Palms push with up to 500 N on the outer edge of each steel handle of these two-handed pliers, and the bare metal needs a comfortable cover that stays on in damp, dirty use. Each handle is a channel 12.9 mm wide, open on its inner side; measured from its pivot hole, with x toward the tip, it is 22 mm deep at x = 52, tapers to under 5 mm and ends at x = 225, with barbs 0.8 mm high and 6 mm long on the inner edge at x = 95, 110 and 125, steep toward the pivot. One of the two handles has a raised cheek on both sides, whose rear edge runs through (36, 23) and (52, 17), and the same cover must fit both; 40,000 a year, half yellow and half grey.

One soft TPE moulding serves both handles, so a single mould makes both colours. Its mouth is slanted to stay behind the raised cheeks on the handle that has them.

**Holding on.** The bore is 0.3 mm smaller than the handle on each side, so the grip is stretched as it is pushed on. Notches in the bore drop over the barbs: their slopes let the grip slide on, and their steep faces stop it from creeping off.

**Under the palm.** The grip is 18 mm wide with an 8.5 mm radius on the back. Over an 80 mm palm, 500 N spreads to about 0.35 MPa. The wall is about 4 mm over the back at the middle of the palm, and 2.5 to 3 mm at the sides. A textured panel is sunk 0.3 mm.

**Moulding.** Two halves part in the middle plane round a long core. The core tapers with the handle, so it draws out of the mouth, and the soft notches strip off it.

CAD program (FreeCAD, mm):

```python
"""Yellow grip."""

import math

import FreeCAD as App
import Part
from FreeCAD import Vector

JAW_T = 8.5
SHEET, BEND_R, SIDE_PLAY = 2, 1.6, 0.2
INSIDE = JAW_T / 2 + SIDE_PLAY
OUTSIDE = INSIDE + SHEET
BACK = [(-38, 31.3, 0), (75, 41.2, 600), (140, 50.3, 300), (240, 74.3, 0)]
BELLY = [(52, 16.8, 4), (150, 41.8, 200), (225, 66.5, 0)]
BARB_XS, BARB_H, BARB_L = (95, 110, 125), 0.8, 6  # teeth on the belly snap into notches in the grip's bore
belly_at = lambda x: BELLY[0][1] + (x - BELLY[0][0]) * (BELLY[1][1] - BELLY[0][1]) / (BELLY[1][0] - BELLY[0][0])
BARBS = [(x + run, belly_at(x + run) - out, 0.5) for x in BARB_XS for run, out in ((0, 0), (BARB_H, BARB_H), (BARB_L, 0))]
FORK = [(222, 80, 0), (-6.3, 80, 0), (-6.3, 31, 0), (-22.3, 29.7, 6.5)]
UNDER = -26  # how far the forms of the channels reach below the pivot
GRIP_ROWS = [(10, 3.5, 38.5), (30, 8.5, 41.5), (50, 13.5, 43.5), (70, 18.5, 45), (90, 23.5, 47), (110, 28.5, 49), (130, 33.5, 52),
             (150, 39, 56), (170, 45.5, 61), (190, 52.5, 66.5), (210, 59, 71.5), (230, 64, 76)]
GRIP_HALF, GRIP_CROWN_R, GRIP_EDGE_R, GRIP_END_R, GRIP_DRAFT = 9, 8.5, 2.5, 1.8, 0.3
GRIP_ENDS = [(16, 50, 0), (19.3, 29.8, 2.2), (38, 26, 70), (66, 8, 0), (230, 58, 0), (223.5, 84, 0)]
GRIP_PANEL, GRIP_PANEL_DEPTH = [(40, 47, 0), (62, 26, 14), (150, 45, 250), (220, 68.5, 3), (218, 85, 0), (40, 85, 0)], 0.3
GRIP_TIGHT = 0.3


def outline(corners):
    """A closed wire from corners (x, y, radius)."""
    points = [Vector(x, y, 0) for x, y, _ in corners]
    bends = []
    for i, (_, _, radius) in enumerate(corners):
        point = points[i]
        if radius:
            back = (points[i - 1] - point).normalize()
            ahead = (points[(i + 1) % len(points)] - point).normalize()
            half_angle = back.getAngle(ahead) / 2
            reach = radius / math.tan(half_angle)
            middle = (back + ahead).normalize() * (radius / math.sin(half_angle) - radius)
            bends.append((point + back * reach, point + middle, point + ahead * reach))
        else:
            bends.append((point,))
    edges = []
    for bend, following in zip(bends, bends[1:] + bends[:1]):
        if len(bend) == 3:
            edges.append(Part.Arc(*bend).toShape())
        edges.append(Part.LineSegment(bend[-1], following[0]).toShape())
    return Part.Wire(edges)


def slab(wire, half):
    """The wire's area, extruded by half to either side of the middle plane."""
    return Part.Face(wire).extrude(Vector(0, 0, 2 * half)).translated(Vector(0, 0, -half))


def channel(depth):
    """The form that a handle's sheet encloses, so deep under its outside."""
    side = outline(BACK + [(BACK[-1][0], UNDER, 0), (BACK[0][0], UNDER, 0)])
    half = OUTSIDE - depth
    form = slab(Part.Face(side).makeOffset2D(-depth).Wires[0], half)
    edges = [
        e for e in form.Edges
        if abs(e.CenterOfMass.z) > half - 0.01 and e.CenterOfMass.y > BACK[0][1] - SHEET
    ]
    return form.makeFillet(BEND_R + SHEET - depth, edges)


def grip_body(depth):
    """The grip's flowing form, so deep under its skin: a round back, and an inner face that is all but flat."""
    half = GRIP_HALF - depth
    upright = App.Rotation(Vector(1, 1, 1), 120)  # x to y, y to z
    sections = []
    for x, inner, crown in GRIP_ROWS:
        side = [(inner + depth, half, GRIP_EDGE_R - depth), (crown - depth, half, GRIP_CROWN_R - depth)]
        section = outline([(inner + depth - GRIP_DRAFT, 0, 100), *side, *[(y, -z, r) for y, z, r in side[::-1]]])
        section.Placement = App.Placement(Vector(x, 0, 0), upright)
        sections.append(section)
    return Part.makeLoft(sections, True, False, False, 8)


def grip_bore():
    """The room for the handle, run on forward out of the mouth."""
    front = BACK[0][0]
    side = [(front, belly_at(front), 0), *BARBS, *BELLY[1:], FORK[0], (front, FORK[0][1], 0)]
    return channel(GRIP_TIGHT).common(slab(outline(side), GRIP_HALF))


grip = grip_body(0).common(slab(outline(GRIP_ENDS), 2 * GRIP_HALF))
skin, ends = [], []
for face in grip.Faces:
    (skin if isinstance(face.Surface, Part.BSplineSurface) else ends).extend(face.Edges)
grip = grip.makeFillet(GRIP_END_R, [e for e in ends if any(e.isSame(s) for s in skin)])
panel = slab(outline(GRIP_PANEL), 2 * GRIP_HALF)
grip = grip.cut(panel.cut(grip_body(GRIP_PANEL_DEPTH)))  # the panel's fine stipple is etched into the mould
grip = grip.cut(grip_bore())

result = grip
Part.show(result)
```
